We need a link between the right cheek shell of an indoor robot and the deck inside it. The cheek is thin painted ABS, and nothing may show or pass through it.

Datum: x back, y right, z up from the floor. The deck's top face lies at z = 503 and has an M5 thread at x = -128, y = 278, reached from above. At z = 530 the cheek's inner face stands at y = 330 for x = -128, at 338 for x = -110 and at 320 for x = -146. It leans inward by about 6 mm from z = 503 to 559, and curves slightly; its surface file comes with this note.

Shells differ from one to the next, so the joint must allow 1.5 mm of shift each way on the deck before it is tightened. Take a visitor's push of 100 N on the cheek as carried here alone. Fifty a year.

Nothing may pass through the cheek, so this piece is bonded to it and screwed to the deck. The bonded face has to follow a curved, leaning shell, which printing in PA12 gives without a tool.

The pad is 36 mm wide and rises 56 mm from the deck. It is cut to the cheek's inner surface less a 0.15 mm glue line. At the top front corner that surface comes in to y = 316. A back that leaned out to y = 320 at the top would lose about 6 x 11 mm of the pad there and thin its edge to nothing, which won't print soundly. So the pad's back stands upright at y = 314, which leaves about 2 mm at that corner. With about 2,250 mm2 of bond, 100 N means about 0.04 MPa.

The foot is 6 mm thick and thickens on a slope into the pad. The push acts about 28 mm over the deck; across the foot at its hole that is 2.8 Nm / 157 mm3 = 18 MPa, which PA12 bears.

Bare nylon would creep under a tight screw. The 9.9 mm hole therefore takes a brass sleeve 10 mm outside and 8 mm inside. An M5 head doesn't span the 8 mm bore when it stands 1.5 mm off the middle, so the screw clamps on the brass through a thick washer, 5.3 x 15 x 2. Its M5 shank has the 1.5 mm of float.

The model, in CadQuery:

```python
"""Right upper lug."""

from math import cos, exp, radians, sin, tanh
import cadquery as cq

EGG_BOTTOM, EGG_WAIST, EGG_TOP, FLOOR_GAP = 44, 638, 928, 62
EGG_X, EGG_LEAN = 26, 0.14
EGG_DEPTH, DEPTH_TAPER = 306, 0.15  # half sizes at the waist, and what they lose for each millimetre up
EGG_WIDTH, WIDTH_TAPER = 358, 0.09
FULL_SIDE, FULL_BACK, FULL_BELLY, FULL_BROW, BROW_RISE = 2.5, 2.15, 2.06, 2.4, 130  # 2 is an ellipse
TEMPLE, TEMPLE_SPREAD, TEMPLE_SWELL = (-170, 260, 770), 90, 7
WALL = 4
BOND = 0.15
LINING = WALL + BOND
SHOULDER_Z = 438
DECK_T = 3
DECK_Z = 500
DECK_TOP = DECK_Z + DECK_T
UPPER_LUG = (-128, 278)
LUG_T = 6
LUG_HOLE = 9.9
CORE = cq.Vector(0, 0, SHOULDER_Z)
ROUND_WAIST = cq.Plane(origin=(0, 0, SHOULDER_Z), xDir=(1, 0, 0), normal=(0, 0, 1))  # angles run from the back toward the right


def blend(a, b, radius):
    """Two bodies as one, with a fillet between them."""
    return min(a, b) - max(1 - abs(a - b) / radius, 0) ** 3 * radius / 6


def oval(u, v, w, plan, side):
    return ((abs(u) ** plan + abs(v) ** plan) ** (side / plan) + abs(w) ** side) ** (1 / side) - 1


def egg(x, y, z):
    """About how far a point lies outside the egg, which leans back and has a flat underside."""
    up = z - EGG_WAIST
    back = x - EGG_X - EGG_LEAN * up
    full = FULL_BACK if back > 0 else FULL_BELLY + (FULL_BROW - FULL_BELLY) * (1 + tanh(up / BROW_RISE)) / 2
    height = EGG_TOP - EGG_WAIST if up > 0 else EGG_WAIST - EGG_BOTTOM
    out = EGG_WIDTH * oval(back / (EGG_DEPTH - DEPTH_TAPER * up), y / (EGG_WIDTH - WIDTH_TAPER * up), up / height, full, FULL_SIDE)
    out -= TEMPLE_SWELL * exp(-sum((a - b) ** 2 for a, b in zip((x, abs(y), z), TEMPLE)) / TEMPLE_SPREAD**2)
    return -blend(-out, z - FLOOR_GAP, 6)


def on_skin(skin, start, way):
    """Where a line from inside meets the skin, and the outward normal there."""
    (x, y, z), (u, v, w), inside, outside = start.toTuple(), way.toTuple(), 0, 800
    for _ in range(24):
        t = (inside + outside) / 2
        inside, outside = (t, outside) if skin(x + t * u, y + t * v, z + t * w) < 0 else (inside, t)
    x, y, z = x + t * u, y + t * v, z + t * w
    normal = cq.Vector(
        skin(x + 1, y, z) - skin(x - 1, y, z),
        skin(x, y + 1, z) - skin(x, y - 1, z),
        skin(x, y, z + 1) - skin(x, y, z - 1),
    ).normalized()
    return cq.Vector(x, y, z), normal


def steps(first, last, step):
    count = max(round(abs((last - first) / step)), 3)
    return [first + (last - first) * k / count for k in range(count + 1)]


def wall_loft(rows, outer, inner):
    """A wall between two depths under the skin, lofted through flat sections: one for each row of skin points, in a plane with the core."""
    sections = []
    for row in rows:
        flat = (row[-1][0] - row[0][0]).cross(row[0][0] - CORE).normalized()
        row = [(p, (n - flat * n.dot(flat)) * (1 / (1 - n.dot(flat) ** 2))) for p, n in row]
        a, b = [
            cq.Edge.makeSpline([p - n * depth for p, n in row], parameters=list(range(len(row))))
            for depth in (outer, inner)
        ]
        sections.append(
            cq.Wire.assembleEdges(
                [
                    a,
                    cq.Edge.makeLine(a.endPoint(), b.endPoint()),
                    b,
                    cq.Edge.makeLine(b.startPoint(), a.startPoint()),
                ]
            )
        )
    return cq.Solid.makeLoft(sections)


def panel(skin, fan, around, across, outer, inner, step=4):
    """A piece of wall whose sections fan out round the plane's normal."""

    def way(a, b):
        level = fan.xDir * cos(radians(a)) + fan.yDir * sin(radians(a))
        return level * cos(radians(b)) + fan.zDir * sin(radians(b))

    rows = [[on_skin(skin, fan.origin, way(a, b)) for b in steps(*across, step)] for a in steps(*around, step)]
    return wall_loft(rows, outer, inner)


def cheek_lug(screw, seat, section):
    """A foot on the frame and a pad that is bonded to the cheek."""
    return (
        cq.Workplane("YZ", origin=(screw[0], 0, 0))
        .polyline([(screw[1] + y, seat + z) for y, z in section])
        .close()
        .extrude(18, both=True)
        .cut(cq.Workplane(obj=panel(egg, ROUND_WAIST, (70, 124), (-52, 28), -60, LINING, 6)))
        .copyWorkplane(cq.Workplane("XY", origin=(*screw, seat + LUG_T)))
        .circle(LUG_HOLE / 2)
        .cutBlind(-LUG_T)
    )


def make_right_upper_lug():
    return cheek_lug(UPPER_LUG, DECK_TOP, [(-12, 0), (75, 0), (75, 56), (36, 56), (36, 26), (14, LUG_T), (-12, LUG_T)])


result = make_right_upper_lug()
```
